On an angiography C-arm, the patient's head can come up against the inside of the C. This part softens that contact over at least 500 mm of the C's length. The C's inner face is a cylinder of 910 mm radius about the isocentre, flat across for 58 mm to either side of its middle; nothing may come closer to the isocentre than 750 mm. A head may press on the part with 50 N while the C slides past at up to 270 mm/s, and it is wiped with disinfectant every day. 150 are needed a year.

A head that is pressed against a moving arc needs something soft to sink into and smooth to slide on. Integral-skin foam gives both in one moulding, and its closed skin can be wiped. The back follows the 910 mm radius, so it can be bonded over its whole face. It is 112 mm wide, which keeps it on the flat with 2 mm to spare at each edge.

I make it 44 mm thick. The front is then at 866 mm from the isocentre, well outside the 750 mm limit. Its long front edges are rounded to 16 mm, so that no hard corner meets an ear from the side. Left sharp, the front edges across its two ends would stand at about 80°, and one of them leads whenever the C slides: it could catch an ear at 270 mm/s. Both are therefore rounded to 30 mm, which still leaves over 500 mm of the front at full thickness. The 16 mm rounding runs on round them and down the pad's four corners to the back. At about 600 mm along the back it covers more than the 500 mm asked.

The mould parts on the back and opens along the pad's own middle. The sides therefore lean in by 3 mm each, and the ends slope by about 9.5°, so the pad draws straight out without slides.

The model, in FreeCAD:

```python
"""Head pad. The soft pad inside the C, beyond the patient's head; it is drawn from its mould along its own middle."""

import math
import FreeCAD as App
import Part
from FreeCAD import Vector

C_HALF = 90
C_IN = 910
PAD_HALF, PAD_R, PAD_ARC = 56, 866, (-31, 7)
SIDE_ROUND, END_ROUND = 16, 30  # front edges: along the pad, and across its ends, which lead as the C slides


def both(half):
    return -half, half


def swept(section, arc):
    """An (x, radius) section carried along the C."""
    start = section.rotated(Vector(0, 0, 0), Vector(1, 0, 0), arc[0])
    return start.revolve(Vector(0, 0, 0), Vector(1, 0, 0), arc[1] - arc[0])


def polygon(corners):
    return Part.Face(Part.makePolygon([*corners, corners[0]]))


half = (PAD_ARC[1] - PAD_ARC[0]) / 2
end = C_IN * math.sin(math.radians(half))

pad = swept(polygon([
    Vector(-PAD_HALF, C_IN, 0),
    Vector(PAD_HALF, C_IN, 0),
    Vector(PAD_HALF - 3, PAD_R, 0),
    Vector(3 - PAD_HALF, PAD_R, 0),
]), both(half + 2))
pad = pad.common(polygon([
    Vector(-C_HALF, C_IN + 5, -end - 8),
    Vector(-C_HALF, C_IN + 5, end + 8),
    Vector(-C_HALF, PAD_R - 70, end - 12),
    Vector(-C_HALF, PAD_R - 70, 12 - end),
]).extrude(Vector(2 * C_HALF, 0, 0)))

across = [e for e in pad.Edges if e.BoundBox.YLength < 0.1 and e.BoundBox.ZLength < 0.1]
across.sort(key=lambda e: e.CenterOfMass.y)
pad = pad.makeFillet(END_ROUND, across[:2])  # first, so that the sides' rounding runs on round the ends and down the corners

middles = [Part.Vertex(x, PAD_R, 0) for x in both(PAD_HALF - 3)]
along = [min(pad.Edges, key=lambda e: e.distToShape(m)[0]) for m in middles]
pad = pad.makeFillet(SIDE_ROUND, along)

result = pad
Part.show(result)
```
